This tube carries power forward to the front gearbox of a tandem-rotor helicopter at 3,450 rpm. It usually passes up to 70 N m, and 140 N m if one rotor should take everything. Its two steel end fittings will be turned to suit it; their shoulders stand 834 mm apart, and the flexible couplings beyond them 886 mm apart. Frame tubes cross 35 mm above its axis. It must run well below its whirling speed, in an engine bay with oil mist. Thirty are needed a year.

Whirling settles the section, not torque. Drawn S355 tube of 35 × 1.5 mm weighs 1.24 kg/m and has a second moment of area of 22,200 mm⁴. Taken as held at the couplings 886 mm apart, it whirls at (π/2) × √(4,550 / 1.24) / 0.886² = 121 Hz, or about 7,300 rpm. That is twice the running speed.

Even at 140 N m the shear stress is only 140,000 / 2,540 = 55 MPa, which leaves plenty for the welds at the ends.

Aluminium tube of the same size would whirl at much the same speed and save under 1 kg, but its welds would be soft just where the torque enters. Steel also welds directly to steel fittings.

The tube is sawn square to 834 mm, with no holes or steps that could upset its balance, and is painted after welding. It leaves 17 mm under the frame tubes.

CAD program (build123d, mm):

```python
"""Front drive tube."""

from build123d import *

def ring_profile(bore, outside, width, edge=0.5):
    return [(bore, 0, edge), (outside, 0, edge), (outside, width, edge), (bore, width, edge)]


NOSE = -1
SIDES = (-1, 1)
MAST_X = 1050
BELT_X = 135
PINION_END = 139
YOKE_FACE = 52
DISC_T = 1.5
CENTRE_END = 53
DRIVE_TUBE = (35, 1.5)
TUBE_YOKE_LENGTH = 26
TUBE_ENDS = {end: (end * (MAST_X - PINION_END - YOKE_FACE - DISC_T), BELT_X + end * (CENTRE_END + YOKE_FACE + DISC_T)) for end in SIDES}


def chamfered(corners):
    """The points of an outline; a third number at a corner is its chamfer. Outlines of turned pieces are (diameter, z)."""
    plain, points = [Vector(c[0] / 2, c[1]) for c in corners], []
    for k, (here, corner) in enumerate(zip(plain, corners)):
        near = (plain[k - 1], plain[(k + 1) % len(plain)])
        points += [here + (p - here).normalized() * corner[2] for p in near] if len(corner) > 2 else [here]
    return [(p.X, p.Y) for p in points]


def turned(corners):
    """The section of a turned piece, to revolve about z."""
    return Face(Wire.make_polygon([(r, 0, z) for r, z in chamfered(corners)]))


def revolved(corners):
    with BuildPart() as part:
        revolve(turned(corners), Axis.Z)
    return part.part


end = NOSE

length = abs(TUBE_ENDS[end][0] - TUBE_ENDS[end][1]) - 2 * TUBE_YOKE_LENGTH

result = revolved([(d, z) for d, z, _ in ring_profile(DRIVE_TUBE[0] - 2 * DRIVE_TUBE[1], DRIVE_TUBE[0], length)])
```
